- Hinge pin of a leg-lifting demonstrator: fixed in the thigh link, it swings 35° in a long plain bore.
- Datum: outer face of the thigh link, depth inward.
- Link: 15 mm hole through link and boss, depth 0 to 13.6.
- Bearing: drilled 12 mm bore, depth 14 to 46. The thigh may tilt by little more than half a degree.
- A 3 mm screw comes in sideways at depth 39, its tip 4.5 mm from the axis. It may keep the pin from pulling out but must not clamp it.
- Bending at the mouth of the bore: 1.7 N m when someone holds the leg.
- The outer end is on show, and must cover the link's hole.
- Slow, dry, indoors; 5 a year.

Tilt decides the journal. At 11.7 mm in a 12 mm bore, over the full 32 mm, it can lean 0.3 / 32, or 0.54°. The seat in the link is 14.8 mm, which leaves room for glue.

Held by hand, the leg bends the journal with 1.7 N m on 157 mm³, 11 MPa. The pin is printed head down, so this pulls across the layers, PLA's weak direction, but it can stand that. A 0.8 mm fillet eases the step from seat to journal.

The keeping screw stands in a groove 8.4 mm across at its root. That clears the tip by 0.3 mm, so the pin turns freely and can't leave. One flank of the groove is square; the other slopes at 45°, because a second square flank would print over air.

The head, 30 mm across and 4 mm thick, hides the hole and the glue.

CAD program (FreeCAD, mm):

```python
"""Hip pin. Glued into the thigh link, it turns in frame and drum. z = 0 is the underside of the head."""

import FreeCAD as App
import Part
from FreeCAD import Vector

LEAD_IN = 0.4  # chamfer on bores, pins and edges
SLIP = 0.2  # play of a pilot
END_PLAY = 0.4
FRAME_T = 8
DRUM_T = 24
GEAR_T = 8
WASHER_T = 1
LINK_T = 5
LINK_HOLE_D = 15
HEAD_D = 30
HEAD_T = 4
HIP_BORE, HIP_RUN = 12, 0.3  # the hip's bearing, through frame and drum
KEEPER_Z = 7
KEEPER_GROOVE_D = 8.4
KEEPER_GROOVE = (-1.1, 2.4)
FRAME_FACE = -100
FRAME_Y = FRAME_FACE + FRAME_T
DRUM_Y = FRAME_Y + DRUM_T
GEAR_Y = FRAME_FACE - WASHER_T
LINK_Y = GEAR_Y - GEAR_T
HIP_BOSS_L = FRAME_FACE - LINK_Y - END_PLAY
HIP_PIN_L = DRUM_Y - LINK_Y + LINK_T


def level(part, z):
    """The edges of a part that lie flat at height z."""
    return [edge for edge in part.Edges if abs(edge.BoundBox.ZMin - z) + abs(edge.BoundBox.ZMax - z) < 1e-3]


seat, journal, root = LINK_T + HIP_BOSS_L, (HIP_BORE - HIP_RUN) / 2, KEEPER_GROOVE_D / 2
low, high = KEEPER_GROOVE

pin = Part.makeCylinder(HEAD_D / 2, HEAD_T)
pin = pin.fuse(Part.makeCylinder((LINK_HOLE_D - SLIP) / 2, seat, Vector(0, 0, -seat)))
pin = pin.fuse(Part.makeCylinder(journal, HIP_PIN_L, Vector(0, 0, -HIP_PIN_L))).removeSplitter()

shoulder = max(level(pin, -seat), key=lambda edge: edge.Length)
pin = pin.makeChamfer(LEAD_IN, level(pin, HEAD_T) + level(pin, -HIP_PIN_L) + [shoulder])
neck = min(level(pin, -seat), key=lambda edge: edge.Length)
pin = pin.makeFillet(2 * LEAD_IN, [neck])

# the keeper's groove; one flank slopes, to print without support
keeper = KEEPER_Z - HIP_PIN_L
profile = Part.makePolygon([
    Vector(root, 0, keeper + low),
    Vector(2 * root, 0, keeper + low - root),
    Vector(2 * root, 0, keeper + high),
    Vector(root, 0, keeper + high),
    Vector(root, 0, keeper + low),
])
groove = Part.Face(profile).revolve(Vector(0, 0, 0), Vector(0, 0, 1), 360)

result = pin.cut(groove)
Part.show(result)
```
